- Job: the upper arm of a six-axis robot, joining shoulder and elbow.
- Datum: the shoulder flange's rim. The elbow flange's rim faces it 645 mm away.
- Each flange has a spigot 85.8 mm in diameter and 40 mm long, with a 2 mm fillet at its root.
- Each spigot has six radial M4 threads, 11 mm from its rim, at 30°, 90° and so on.
- Covers at both ends leave a round opening of 95 mm.
- A 6.5 mm cable bundle runs inside.
- Load: up to 576 N m of bending, or the same in torsion. A 6 kg load 1,590 mm beyond the datum may sink by 1.5 mm at most through this part.
- Indoors, 0 to 40 °C, in view.
- 500 a year.

Sag decides the section. The largest round that passes the covers with some air is 92 mm. With a 3.5 mm wall, that gives I = 954,000 mm⁴ and a sag of 1.0 mm at the load, with the thinner ends counted in. Stress is low even at the ends, which are bored to a 3 mm wall: 576,000 / 18,100 mm³ = 32 MPa in bending, and half that in torsion.

A constant round section can be drawn, so the part is drawn 6061-T6 tube, sawn to 645 mm and bored at both ends. 92 mm is not a common stock size, so the tube is drawn to order. It weighs about 1.7 kg.

Both ends are bored to 86.0 to 86.1 mm, 42 mm deep, which leaves 0.1 to 0.15 mm all round the spigots for adhesive. A plain 3 mm wall would save 0.2 kg and sag by only 1.1 mm, but it may not go onto its spigots: a drawn bore strays by a few tenths of a millimetre, and the spigots would leave it only 0.2 mm in diameter.

Each end of the bore has a 2 mm chamfer. Without it the tube would ride on the spigot's fillet and not reach the rim. Six countersunk holes at each end, 11 mm in, take M4 screws that hold the joint while the adhesive cures and back it up afterwards. Their heads lie 0.2 mm below the surface.

CAD program (CadQuery, mm):

```python
"""Arm tube."""

import cadquery as cq

UPPER_ARM = 845
SCREW_M, SCREW_HOLE_D = 4, 4.5
SUNK_HEAD = 2.24  # ISO 10642 head, in diameters
REACH = {2: 102, 3: 82}  # of the housings at the tube's ends
TUBE_D, TUBE_WALL = 92, 3  # the wall round the spigots, where the ends are bored to 86.0 to 86.1
DRAWN_WALL, BORED_L = 3.5, 42  # the wall as drawn, and the depth of the bored ends
FLANGE_T = 8
SPIGOT_FILLET = 2
TUBE_SCREW_AT = 11
TUBE_SCREW_N = 6
TUBE_START = REACH[2] + FLANGE_T
TUBE_L = UPPER_ARM - TUBE_START - REACH[3] - FLANGE_T


def countersunk(m, d, depth, under=0):
    """A cutter for a countersunk hole that looks outward along X."""
    r, wide, top = d / 2, SUNK_HEAD * m / 2 + under, 0.2
    face = TUBE_D / 2
    return (
        cq.Workplane("XY")
        .polyline([(face + top, 0), (face + top, wide + top), (face + r - wide, r), (face - depth, r), (face - depth, 0)])
        .close()
        .revolve(360, (0, 0), (1, 0))
    )


bore, seat = TUBE_D / 2 - DRAWN_WALL, TUBE_D / 2 - TUBE_WALL

tube = (
    cq.Workplane("XZ")
    .polyline([
        (seat, SPIGOT_FILLET), (seat + SPIGOT_FILLET, 0),
        (TUBE_D / 2, 0), (TUBE_D / 2, TUBE_L),
        (seat + SPIGOT_FILLET, TUBE_L), (seat, TUBE_L - SPIGOT_FILLET),
        (seat, TUBE_L - BORED_L), (bore, TUBE_L - BORED_L), (bore, BORED_L), (seat, BORED_L),
    ])
    .close()
    .revolve(360, (0, 0), (0, 1))
)

screw_hole = countersunk(SCREW_M, SCREW_HOLE_D, TUBE_WALL + 1, 0.2)
for z in (TUBE_SCREW_AT, TUBE_L - TUBE_SCREW_AT):
    for k in range(TUBE_SCREW_N):
        tube = tube.cut(screw_hole.rotate((0, 0, 0), (0, 0, 1), 30 + k * 360 / TUBE_SCREW_N).translate((0, 0, z)))

result = tube
```
